Four of these hold the upper deck of a reception robot above its base plate. The deck carries the column with the head.

- Clear height between the plates: 88 mm.
- Base plate: 3 mm steel. Deck: 5 mm aluminium. Both have a 5.5 mm hole on each post's axis, reachable from outside the pair.
- The posts stand at the corners of a rectangle, 164 mm along the robot and 248 mm across.
- The battery tray slides out sideways, and its flank passes 8.5 mm from the axis of one post.
- Worst case: 150 N on the stop button, 455 mm above the deck's underside. It gives each post 210 N along its axis, pull or push, and 38 N sideways.
- Dry indoor use; 4,000 a year.

The job needs a straight strut with a thread in each end, so I saw it from 16 mm round 6061-T6 bar, 88 mm long, and tap it M5. No other machining is needed, and tumbling takes off the burrs.

The diameter is set by the battery tray: a radius of 8 mm leaves 0.5 mm beside its flank. That is plenty for strength. Even if one end were free, 38 N over 88 mm would bend the post with 3.3 N m, or about 8 MPa. The wide end faces also seat the plates squarely.

Each thread is 13 mm deep. A 12 mm screw through the base plate engages 9 mm, and a 16 mm screw through the deck 11 mm, so neither reaches the bottom. Both ends are alike, and the post can't be fitted the wrong way up.

CAD program (OpenSCAD, mm):

```openscad
// Post.

$fn = 96;

BASE_Z = 24;
BASE_T = 3;
FLOOR = BASE_Z + BASE_T;
DECK_Z = 115;
POST_D = 16;
POST_THREAD = [5, 13];  // size, depth
PITCH = 0.8;  // ISO 261, coarse
length = DECK_Z - FLOOR;
eps = 0.01;

// Blind thread below the XY plane, over a deeper tap drill.
module tapped(size, depth) {
    core = size - PITCH;
    translate([0, 0, -depth])
        cylinder(d = size, h = depth + eps);
    translate([0, 0, -depth - 3])
        cylinder(d = core, h = depth + 3 + eps);
}

difference() {
    cylinder(d = POST_D, h = length);
    translate([0, 0, length])
        tapped(POST_THREAD[0], POST_THREAD[1]);
    mirror([0, 0, 1])
        tapped(POST_THREAD[0], POST_THREAD[1]);
}
```
